A touch panel, 165 mm wide, has to hang over a small bracket so that a learner can tilt it through 95°, from 20° short of upright to 25° past level, and fix it by hand. The panel turns on two 8 mm sleeves at its sides, and its corners sweep a radius of 70 mm. At 15 mm from the pivot, each side also has an M5 thread for a clamping knob. Seen from the front with the screen upright, the left thread lies 14.8 mm below the pivot and 2.6 mm in front of it, the right one 13.8 mm below and 5.9 mm behind. Friction pads, 6 mm thick, lie between the panel and this part.

The bracket's top is 30 mm square, with two M4 threads that lie 12 mm apart across the panel and 13 mm apart from front to back. The left one is the front one, 6 mm from the bracket's left edge. The teacher should be able to shift the panel sideways. A push of 100 N on the screen's centre must not bend anything for good. The yearly need is 100.

Two arms and a base make a U, which the shop cuts by laser and bends from one strip of 3 mm stainless sheet, 42 mm wide. No welding is needed.

Inside it is 177 mm wide: the panel and two pads. The pivots lie 84.5 mm above the underside, so the panel's corners clear the base by more than 11 mm. Each arm has an 8.2 mm hole for the sleeve and a curved slot, 5.3 mm wide, on a 15 mm radius. The slot guides the knob, and its ends limit the tilt to 95°.

Two slots in the base, 148 mm long and 13 mm apart, let the yoke slide sideways over the bracket's screws. They weaken it, so I check the twist and the bending. Each arm brings 50 N × 84.5 mm = 4.2 N m to the 33 mm of sheet that remain: 3 × 4,225 / (33 × 3²) = 43 MPa, which the steel bears easily. Bending is worse. When the screen lies level and the yoke is slid to its end, the far arm's 50 N press down 144 mm beyond the bracket's edge: 6 × 50 × 144 / (33 × 3²) = 145 MPa. Stainless steel 304 yields at about 205 MPa, so the yoke springs back.

The model, in CadQuery:

```python
"""Yoke."""

import math
import cadquery as cq

FREE = {2: 2.4, 3: 3.4, 4: 4.5, 5: 5.5, 8: 9}  # ISO 273 clearance holes
SHEET = 3
COLUMN_AT = (172, 478)
ANGLE_TOP = [(-23, -5), (-11, 8)]
YOKE_AT = (132.5, 486)
YOKE_L = 183
YOKE_W = 42
YOKE_T = 99
PIVOT_UP = 84.5
TILT_RANGE, CLAMP_R, CLAMP_ANGLES, SLEEVE = (-70, 25), 15, {-1: 215, 1: 248}, (8, 10)


def arc_slot(side, start, end, width):
    """A cutter for a slot around the pivot, from the middle out through one arm."""

    def at(r, angle):
        a = math.radians(angle)
        return (r * math.cos(a), PIVOT_UP + r * math.sin(a))

    inner, outer, mid = CLAMP_R - width / 2, CLAMP_R + width / 2, (start + end) / 2
    return (
        cq.Workplane("YZ")
        .moveTo(*at(outer, start))
        .threePointArc(at(outer, mid), at(outer, end))
        .tangentArcPoint(at(inner, end), relative=False)
        .threePointArc(at(inner, mid), at(inner, start))
        .tangentArcPoint(at(outer, start), relative=False)
        .close()
        .extrude(side * half)
    )


YOKE_SLOT = COLUMN_AT[1] + ANGLE_TOP[0][1] - YOKE_AT[1]

half = YOKE_L / 2
inside = (
    cq.Workplane("XY", origin=(0, 0, SHEET))
    .box(YOKE_L - 2 * SHEET, YOKE_W, YOKE_T, centered=(True, True, False))
    .edges("|Y and <Z")
    .fillet(SHEET)
)
yoke = (
    cq.Workplane("XY")
    .box(YOKE_L, YOKE_W, YOKE_T, centered=(True, True, False))
    .edges("|Y and <Z")
    .fillet(2 * SHEET)
    .cut(inside)
    .edges("|X and >Z")
    .fillet(4)
)
yoke = yoke.cut(
    cq.Workplane("XY")
    .pushPoints([(0, YOKE_SLOT), (0, COLUMN_AT[1] + ANGLE_TOP[1][1] - YOKE_AT[1])])
    .slot2D(148, FREE[4])
    .extrude(SHEET)
)
for side, angle in CLAMP_ANGLES.items():
    yoke = yoke.cut(arc_slot(side, angle + TILT_RANGE[0], angle + TILT_RANGE[1], 5.3))
yoke = yoke.cut(
    cq.Workplane("YZ", origin=(-half, 0, PIVOT_UP)).circle((SLEEVE[0] + 0.2) / 2).extrude(YOKE_L)
)

result = yoke
```
